The video antenna of a small quadcopter needs a mount at the tail that survives being landed on.

Datum: midway between the two tail standoffs, on the lower deck. The standoffs are 5 mm round, 22 mm apart, and run up to the upper deck at 30 mm. That deck ends 4.5 mm behind their line. A video unit, 14.5 mm high, stands 6 mm ahead of the line.

The antenna leans back 40 degrees from vertical. Its head is 12.6 mm in diameter and 13.6 mm long; the centre of the head's base is 25.8 mm behind the datum and 45 mm above it. A 3.6 mm stem, 30 mm long, runs down from the head. From it a thin lead, with a plug 2.8 mm across, goes forward to the video unit.

The antenna weighs 3 g and must push in by hand without screws. You may fit the holder before the upper deck goes on. 400 a year.

With a 3 g antenna, the real load is the crash, so the holder should bend and come back. I mould it in TPU as one piece: two collets on the standoffs, a web a little over 3 mm thick between them, and a leaning mast.

The collets are 13 mm long and end right under the upper deck, which stops them riding up. Their bores run from 4.6 mm at the top to 4.9 at the bottom, so they start easily on the 5 mm standoffs and then grip.

The mast is hollow. Its bore, just under 4 mm at the lower end, lets the plug through endways, then the lead and stem. At the top it widens to a socket that grips the head over 9.5 mm, 0.2 to 0.4 mm undersize, with a ledge for the head to sit on. The mast thickens toward its root, where it bends most.

The leaning bore can't be pulled with the mould, so a loose core is laid in and drawn out afterwards. At 400 a year that is cheaper than a sliding core.

CAD program (FreeCAD, mm):

```python
"""Antenna holder. Two soft collets that grip the tail standoffs under the top plate, a web between them, and the mast that leans back.

Drawn in its place on the craft: the datum between the tail standoffs, on the lower deck, is at (0, 73, 11); +y points to the tail and z up.
"""

import math
import FreeCAD as App
import Part
from FreeCAD import Vector

SKID_H = 5
ARM_T = 4
PLATE_T = 2
POST_L = 30
ARM_TOP = SKID_H + ARM_T
DECK = ARM_TOP + PLATE_T
ROOF = DECK + POST_L
TAIL_POST = (11, 73)
POSTS = [(side * TAIL_POST[0], TAIL_POST[1]) for side in (-1, 1)]
POST_D = 5
DRAFT = 0.6
MAST_AT, MAST_LEAN = (0, 79.5, 33), 40
MAST_D, MAST_BORE, FLARE, HEAD_D, HEAD_END, HEAD_EDGE = 8.2, 4, (16, 28), 15.3, 39.5, (0.3, 2)
ANTENNA_D = 12.6
COLLET_D, COLLET_H, WEB_T, MAST_ROOT, MAST_ROOT_D, ROOT_BLEND, LEDGE = 8, 13, 3.6, (-12, 5), 10, 1.2, 1.2
HOLDER_GRIP = 0.4  # the soft bores are this much under what they grip, less their draft


def lathe_section(points):
    """The half section (radius, z) of a round piece; a third number rounds the corner."""
    corners = [Vector(p[0], 0, p[1]) for p in points]
    arcs, ends = [], []
    for i, p in enumerate(points):
        corner = corners[i]
        if len(p) < 3:
            ends.append((corner, corner))
            continue
        radius = p[2]
        back = (corners[i - 1] - corner).normalize()
        ahead = (corners[(i + 1) % len(corners)] - corner).normalize()
        half = back.getAngle(ahead) / 2
        reach = radius / math.tan(half)
        middle = corner + (back + ahead).normalize() * (radius / math.sin(half) - radius)
        start, end = corner + back * reach, corner + ahead * reach
        ends.append((start, end))
        arcs.append((i, Part.Arc(start, middle, end).toShape()))
    arcs = dict(arcs)
    edges = []
    for i in range(len(points)):
        if i in arcs:
            edges.append(arcs[i])
        edges.append(Part.LineSegment(ends[i][1], ends[(i + 1) % len(points)][0]).toShape())
    return Part.Face(Part.Wire(edges))


MAST = App.Placement(Vector(*MAST_AT), App.Rotation(Vector(1, 0, 0), -MAST_LEAN))
HOLDER_Z = ROOF - COLLET_H
LEAN = math.tan(math.radians(DRAFT))


def lathe(points):
    """A round piece on the axis of the mast."""
    piece = lathe_section(points).revolve(Vector(0, 0, 0), Vector(0, 0, 1), 360)
    return piece.transformed(MAST.toMatrix())


def mast_room():
    """The way of the antenna's lead, and the socket that grips its head."""
    socket, seat = (ANTENNA_D - HOLDER_GRIP) / 2, FLARE[1] + 2
    bore = [(MAST_BORE / 2 + z * LEAN, z) for z in (MAST_ROOT[0], FLARE[0])]
    return lathe([(0, MAST_ROOT[0]), *bore, (socket - LEDGE, seat), (socket, seat),
                  (socket + (HEAD_END - seat) * LEAN, HEAD_END), (0, HEAD_END)])


def collet_rooms():
    bore = (POST_D - HOLDER_GRIP) / 2
    return [Part.makeCone(bore + COLLET_H * LEAN, bore, COLLET_H, Vector(x, y, HOLDER_Z)) for x, y in POSTS]


mast, head, root = MAST_D / 2, HEAD_D / 2, MAST_ROOT_D / 2
holder = lathe([(0, MAST_ROOT[0]), (root, MAST_ROOT[0]), (root, MAST_ROOT[1]), (mast, FLARE[0], 8), (head, FLARE[1], 10),
                (head, HEAD_END - HEAD_EDGE[1], 2), (head - HEAD_EDGE[0], HEAD_END), (0, HEAD_END)])

# The web thins towards the roof; its ends lie within the bores of the collets
x, y = TAIL_POST
low, high = WEB_T / 2, WEB_T / 2 - 2 * COLLET_H * LEAN
web = Part.Face(Part.makePolygon([
    Vector(-x, y - low, HOLDER_Z - COLLET_H),
    Vector(-x, y + low, HOLDER_Z - COLLET_H),
    Vector(-x, y + high, ROOF),
    Vector(-x, y - high, ROOF),
    Vector(-x, y - low, HOLDER_Z - COLLET_H),
])).extrude(Vector(2 * x, 0, 0))
below = Part.makeBox(60, 60, 2 * COLLET_H, Vector(-30, y - 30, HOLDER_Z - 2 * COLLET_H))
holder = holder.fuse(web).cut(below).removeSplitter()

# The arch where the tail side of the web meets the mast
arch = [e for e in holder.Edges
        if isinstance(e.Curve, Part.Ellipse)
        and HOLDER_Z + 0.1 < e.CenterOfMass.z < ROOF
        and e.CenterOfMass.y > TAIL_POST[1]]
holder = holder.makeFillet(ROOT_BLEND, arch)

collets = [Part.makeCone(COLLET_D / 2, COLLET_D / 2 - COLLET_H * LEAN, COLLET_H, Vector(x, y, HOLDER_Z)) for x, y in POSTS]
holder = holder.multiFuse(collets).removeSplitter()
for room in [mast_room(), *collet_rooms()]:
    holder = holder.cut(room)

result = holder.removeSplitter()
Part.show(result)
```
